People will push a dead vehicle by its end, with up to 500 N at the bumper. The bumper is screwed to a face of 2 mm sheet, which would dent. Design what backs it up.

Take the floor and the inner side of the sheet as datum. The face is 646 wide between the cabinet's flanks, and its corners have an inside radius of 2. The bumper is 56 high, centred at 440. Its three M5 screws go in from inside at that height, with heads 9.5 across, and a key must reach them. Below, a sensor frame ends at 400; above, a door frame begins at 531. Your piece stays on the sheet for good. Two per vehicle, 50 a year.

A straight length of 20 × 20 × 2 square tube does this, sawn off and welded across the face. A folded rib would need its own blank and two bends for the same stiffness.

Taken as resting at its ends, the tube sees 500 N × 0.642 m / 4 = 80 N m. Its section modulus is 725 mm³, so the stress is 111 MPa and the middle gives about 1.8 mm. S235 stands that with more than a factor of two.

I centre it at 465. It then spans 455 to 475: it overlaps the bumper's upper 13 mm, yet stays 10 mm above the screw heads, so a key gets in. The sheet below stays unbacked, and a push test must show whether it dents.

The length is 642, which leaves 2 mm at each end. The tube clears the bend radius in the corners and can be laid in without fitting.

The part in FreeCAD (millimetres):

```python
"""Shell stiffener. Backs the upper bumper. The origin is in the tube's middle, 465 above the floor and 10 in from the sheet's inner side"""

import FreeCAD as App
import Part
from FreeCAD import Vector

WIDTH = 650
HX = WIDTH / 2
SKIN = 2  # sheet of all covers, and their inside bend radius
STIFFENER = 20


def rounded_bar(size, r, n0, n1):
    bar = Part.makeBox(n1 - n0, size, size, Vector(n0, -size / 2, -size / 2))
    long_edges = [e for e in bar.Edges if abs(e.CenterOfMass.x - (n0 + n1) / 2) < 0.001]
    return bar.makeFillet(r, long_edges)


def square_tube(size, wall, r, n0, n1):
    outer = rounded_bar(size, r, n0, n1)
    inner = rounded_bar(size - 2 * wall, r - wall, n0, n1)
    return outer.cut(inner)


tube = square_tube(STIFFENER, SKIN, 3, 2 * SKIN - HX, HX - 2 * SKIN)

result = tube
Part.show(result)
```
